- Guides the sliding stem of an air-driven vacuum valve. Nothing else guides the stem.
- Seat: a 15 mm hole, 18.5 mm long, through a stainless wall 5 mm thick and a sleeve on its inner side, 18 mm outside. Lengths count from the wall's outer face.
- Stem: 11.96 mm, ground stainless; 24 mm stroke, 80,000 cycles.
- Side load: up to 190 N on the stem, 59 mm inside the outer face, always in the same plane.
- A bellows surrounds the stem on the wall's inner side. About 11 cm³ of air must pass in or out of it along the stem at each stroke, in about a second.
- Outside the wall, a striker on the stem comes within 2 mm of the face, and up to 0.4 mm nearer under full air.
- The bushing is on the air side, where grease is allowed. The valve's body next to it is baked at up to 200 °C.
- 600 a year.

The side load acts far ahead of its only support, so the bushing works as a short lever. With 19 mm of bearing length, its front edge carries 190 · 60 / 19 = 600 N. It therefore fills the whole length of the hole. Tin bronze, CuSn12, suits a greased steel stem under such edge load.

It is turned. The outside is 15.04 mm for a press fit in 15 mm, with a 1 mm tapered nose to start it. Pressing closes the bore by only about 0.03 mm, because the sleeve round it is 1.5 mm thick and stretches too. The bore is turned to 12.04 mm and ends near 12.01 mm, which leaves about 0.05 mm for the stem.

A 19 mm collar stops it at the right depth. It is only 1 mm thick, because the striker comes close.

A slot 2 mm wide and 0.6 mm deep runs the full length, and the bellows breathes through it. It is set square to the side load, so the loaded faces stay whole.

The part in build123d (millimetres):

```python
"""Guide bushing. It lies on the air side of the bellows, and runs in high-temperature grease. Its vent is set square to the side load."""

from build123d import *

EDGE = 0.4
STEM_D = 12
BUSH_D = 15
BUSH_L = 18.5
BUSH_NOSE = 1
BUSH_COLLAR_D = 19
BUSH_COLLAR_T = 1
BUSH_TIGHT, VENT_W, VENT_DEPTH = 0.04, 2, 0.6
CUT = Mode.SUBTRACT


def turned(*corners):
    """A solid of revolution about z, from (diameter, z) corners."""
    with BuildPart() as p:
        with BuildSketch(Plane.XZ):
            Polygon(*[(d / 2, z) for d, z in corners], align=None)
        revolve(axis=Axis.Z)
    return p.part


BUSH_BORE = STEM_D + BUSH_TIGHT  # pressing in takes most of this back
BUSH_MOUTH = [(BUSH_BORE + 2 * EDGE, -BUSH_L), (BUSH_BORE, EDGE - BUSH_L)]
BUSH_STEPS = [(BUSH_D - EDGE, -BUSH_L), (BUSH_D + BUSH_TIGHT, BUSH_NOSE - BUSH_L), (BUSH_D + BUSH_TIGHT, 0), (BUSH_COLLAR_D, 0)]

with BuildPart() as p:
    add(turned(*BUSH_MOUTH[::-1], *BUSH_STEPS, (BUSH_COLLAR_D, BUSH_COLLAR_T), (BUSH_BORE, BUSH_COLLAR_T)))
    Box(STEM_D / 2 + VENT_DEPTH, VENT_W, 2 * BUSH_L, align=(Align.MIN, Align.CENTER, Align.CENTER), mode=CUT)  # the bellows breathes here

result = p.part
```
